- Bracket at the left of a drone's tail. It holds a hollow rear fairing and steadies an equipment pod.
- Datum: x = 0 at the axis of an upright post, forward positive; y from the aircraft's middle; z = 0 at the post's foot.
- Post: 25 mm square, outer face at y = 192.5, with pilot holes for 4.2 mm screws at z = 25 and 41.
- Fairing: open toward the front at x = -119. Inside it reaches y = 191, from z = -24 to 48.
- A 4 mm panel, 105 mm long, ends at y = 159. The middle of its underside is at x = 20, z = -87, and it falls 22° toward the front.
- Pod: an M4 screw through its roof at x = 98, y = 118, where the roof's top is at z = -107.8. A 1 mm sealing washer lies on it, under the bracket. The roof rises 3° toward the front.
- A cover occupies the space inboard of the post, up to y = 165.
- Frame: the post stands on a rail, 25 mm high, that runs forward from x = -12.5 between y = 157.5 and 192.5. A crosswise rail passes over the fairing's mouth from x = -150 to -110, its underside at z = 52.
- Load: under 1 kg, about 40 N at full thrust without cargo.
- Outdoors, in view; 60 a year.

Four neighbours meet this bracket in four places, two of them at a slant. At 60 a year that suits sintered PA12, which needs no tool and allows a hollow, curved body. It is painted, because it is in view.

The body is a box from y = 154 to 196 with 3 mm walls. The inner wall is 8 mm, thick enough for a 5 mm deep slot that takes the panel's edge for gluing. A 14 mm hole lets loose powder out.

At the rear a spigot shaped to the fairing's inside enters it by 25 mm and is glued. A 5 mm flange lies on the post's outer face, and two screws go through it into the pilot holes. The inboard side is cut away there to let the cover pass.

A curved arm runs down and forward to the pod. It ends in a tab, 24 mm wide and 10 mm thick, that lies parallel to the roof and takes the M4 screw.

The part in CadQuery (millimetres):

```python
"""Left stay, in the aircraft's coordinates: the post's axis is at x = -595, its foot at z = 763."""

import cadquery as cq

CLEAR = {3: 3.4, 4: 4.5, 5: 5.5, 6: 6.6, 8: 9}
BOX = 25
POST_Y = 180
CROSS_X = 595
SKIN = 2
SEAL_WASHER_T = 1
TAB = (24, 10)
WING_BODY = [(-700, 192, 812), (-792, 187, 807.5), (-803, 186.5, 803), (-808, 186, 794), (-805, 186, 783), (-798, 186.5, 775), (-700, 192, 733)]
WING_FRONT = -714
STAY_Y, STAY_SCREW_Z, STAY_WALL = (154, 196), (788, 804), 3
STAY_SIDE = [(-714, 812), (-608, 812), (-608, 781), (-690, 781, 6), (-699, 757, 6), (-605, 701), (-550, 679, 60), (-485, 677), (-485, 647), (-535, 650, 60), (-605, 673), (-714, 737)]
WEB, WEB_AT, WEB_SLOPE = (105, 2 * STAY_Y[0] + 10, 4), (-575, 676), 22
POD_TOP = (-500, 653)
POD_TOP_SLOPE = 3
POD_SCREW = (-497, 118)


def block(x0, x1, y0, y1, z0, z1):
    return cq.Workplane("XY", origin=(x0, y0, z0)).box(x1 - x0, y1 - y0, z1 - z0, centered=False)


def discs(d, y0, y1, *centres):
    """Round bars along y, from y0 to y1, at centres (x, z)."""
    return cq.Workplane("XZ", origin=(0, y0, 0)).pushPoints(centres).circle(d / 2).extrude(y0 - y1)


def wing_body(y):
    """The wing's faceted body, from y out to its left side."""
    foot = [(p[0], y, p[2]) for p in WING_BODY]
    facets = [[WING_BODY[i] for i in f] for f in ((0, 1, 2), (0, 2, 6), (2, 5, 6), (2, 3, 5), (3, 4, 5))]
    for i in range(len(foot)):
        facets.append([WING_BODY[i - 1], WING_BODY[i], foot[i], foot[i - 1]])
    facets.append(foot)
    faces = [cq.Face.makeFromWires(cq.Wire.makePolygon([cq.Vector(*p) for p in f], close=True)) for f in facets]
    return cq.Workplane(obj=cq.Solid.makeSolid(cq.Shell.makeShell(faces)))


ON_POD = cq.Plane(cq.Location((POD_TOP[0], 0, POD_TOP[1]), (0, -POD_TOP_SLOPE, 0)))  # the tail pod's roof, inside
ON_WEB = cq.Plane(cq.Location((WEB_AT[0], 0, WEB_AT[1]), (0, WEB_SLOPE, 0)))

y0, y1 = STAY_Y
post = POST_Y + BOX / 2

stay = cq.Workplane("XZ", origin=(0, y0, 0)).polyline([p[:2] for p in STAY_SIDE]).close().extrude(y0 - y1)
for p in STAY_SIDE:
    if len(p) > 2:
        stay = stay.edges(cq.selectors.NearestToPointSelector((p[0], (y0 + y1) / 2, p[1]))).fillet(p[2])

hollow = (
    stay.faces("<Y").wires().toPending()
    .offset2D(-STAY_WALL)
    .extrude(-(y1 - STAY_WALL - y0 - 8), combine=False)
    .translate((0, 8, 0))
)
stay = (
    stay.cut(hollow)
    .cut(block(WING_FRONT + 8, -CROSS_X, y0, POST_Y - 5, 770, 820))
    .cut(discs(14, y0, y0 + 8, (-523, 663.5)))  # lets the powder out
    .union(block(-610, -CROSS_X + 11, post, post + 5, 781, 812).edges("|Y").fillet(2))
)

spigot = block(WING_FRONT - 25, WING_FRONT, y0, y1, 730, 820).intersect(wing_body(y0))
stay = stay.union(spigot)

on_tab = cq.Workplane(ON_POD).workplane(offset=SKIN + SEAL_WASHER_T)
tab_x = POD_SCREW[0] - POD_TOP[0]
tab = on_tab.moveTo(tab_x, (POD_SCREW[1] - 10 + y0 + 5) / 2).box(
    TAB[0], y0 + 5 - POD_SCREW[1] + 10, TAB[1], centered=(True, True, False)
)
tab_hole = on_tab.moveTo(tab_x, POD_SCREW[1]).circle(CLEAR[4] / 2).extrude(1.5 * TAB[1], both=True)
stay = stay.union(tab).cut(tab_hole)

web = cq.Workplane(ON_WEB).workplane(offset=WEB[2] / 2).box(WEB[0] + 0.4, WEB[1] + 0.4, WEB[2] + 0.2)
stay = stay.cut(web).cut(discs(CLEAR[4], post, post + 5, *[(-CROSS_X, z) for z in STAY_SCREW_Z]))

result = stay
```
